In the outlet of a pressure washer pump, the passing water must draw in detergent whenever a wide nozzle is fitted. z = 0 is the end of a check valve, which this part also keeps in place; water flows toward +z.

- Flow: 4.7 L/min of water at up to 14.5 MPa.
- Check valve: a nub in the middle of its end, 3 mm wide, reaches to z = 1.6.
- Pump bore: 11 mm wide to z = 4.8, then 13 mm.
- Detergent arrives in the 13 mm bore at z = 6.1, from one side.
- Outlet tube: its end is at z = 12.4, with an 8.5 mm socket 7 mm deep.
- All the water must pass through the part, and detergent may enter only where it is sucked in.
- It must be impossible to fit the wrong way round.
- 100,000 a year.

Suction comes from speed. A 1.4 mm throat has 1.54 mm², so 78 cm³/s passes at 51 m/s. That costs up to 1.3 MPa, part of which comes back downstream; a narrower throat would cost more.

A 90° funnel, 8 mm wide at its mouth, leads into the throat. At z = 1.6 it is still 4.8 mm wide, so the water passes round the valve's nub. At z = 5.1 the bore widens to 2 mm, and just behind that step a single 1.5 mm side hole lets detergent in. The body is 10.9 mm across, so in the 13 mm bore a ring of space surrounds it, and the hole may face any way. The bore ends in a short flare to 3.5 mm.

O-rings seal both ends, one in the 11 mm bore and one in the tube's socket, each squeezed by 20%. The tip is 8.4 mm and the body won't enter the socket, so the part fits only one way. The shoulder stops 0.3 mm short of the tube.

It is turned from brass C360, and the side hole is drilled.

CAD program (FreeCAD, mm):

```python
"""Venturi."""

import math

import FreeCAD as App
import Part
from FreeCAD import Vector

LEAD = 0.4  # chamfer of the outer edge at both ends
RING_LEAD = (0.7, 20)
SOCKET_TOP = 75.8
SOAP_Z = 57
VALVE_D = 11
VALVE_L = 11.4
NRV_Z = 39.5
END_PLAY = 0.3
TUBE_SPIGOT = 12.5
CAGE_D = VALVE_D - 0.1
VENTURI_Z, VENTURI_SOCKET = NRV_Z + VALVE_L, [(8.5, 7, RING_LEAD)]
VENTURI_SHOULDER = SOCKET_TOP - TUBE_SPIGOT - VENTURI_Z - END_PLAY
VENTURI_L, VENTURI_TIP_D = VENTURI_SHOULDER + 6, VENTURI_SOCKET[0][0] - 0.1
VENTURI = [(CAGE_D - 2 * LEAD, 0), (CAGE_D, LEAD), (CAGE_D, VENTURI_SHOULDER), (VENTURI_TIP_D, VENTURI_SHOULDER), (VENTURI_TIP_D, VENTURI_L - LEAD), (VENTURI_TIP_D - 2 * LEAD, VENTURI_L)]
VENTURI_PORT_Z, VENTURI_PORT_D, FUNNEL_D, THROAT_D, MIXER_D, DIFFUSER_D = SOAP_Z - VENTURI_Z, 1.5, 8, 1.4, 2, 3.5
MIXER_L = VENTURI_L - VENTURI_PORT_Z + 1
VENTURI_GROOVES = [(8.6, 1.2, 3.2), (6.1, VENTURI_L - 3.5, VENTURI_L - 1.5)]


def turned(outline, grooves=(), bore=0):
    """A body of revolution about z."""
    points = [(bore / 2, outline[0][1]), *[(d / 2, z) for d, z in outline], (bore / 2, outline[-1][1])]
    wire = Part.makePolygon([Vector(r, 0, z) for r, z in points + points[:1]])
    body = Part.Face(wire).revolve(Vector(0, 0, 0), Vector(0, 0, 1), 360)
    for d, start, end in grooves:
        base = Vector(0, 0, start)
        ring = Part.makeCylinder(10, end - start, base).cut(Part.makeCylinder(d / 2, end - start, base))
        body = body.cut(ring)
    return body


funnel = turned([(FUNNEL_D, 0), (THROAT_D, (FUNNEL_D - THROAT_D) / 2)])
port = Part.makeCylinder(VENTURI_PORT_D / 2, VALVE_D, Vector(0, 0, VENTURI_PORT_Z), Vector(0, 1, 0))

top, down = Vector(0, 0, VENTURI_L), Vector(0, 0, -1)
mixer = Part.makeCylinder(MIXER_D / 2, MIXER_L, top, down)
diffuser = Part.makeCone(DIFFUSER_D / 2, 0, DIFFUSER_D / 2 / math.tan(math.radians(60 / 2)), top, down)

venturi = (
    turned(VENTURI, VENTURI_GROOVES, THROAT_D)
    .cut(funnel)
    .cut(mixer.fuse(diffuser))
    .cut(port)
)

result = venturi
Part.show(result)
```
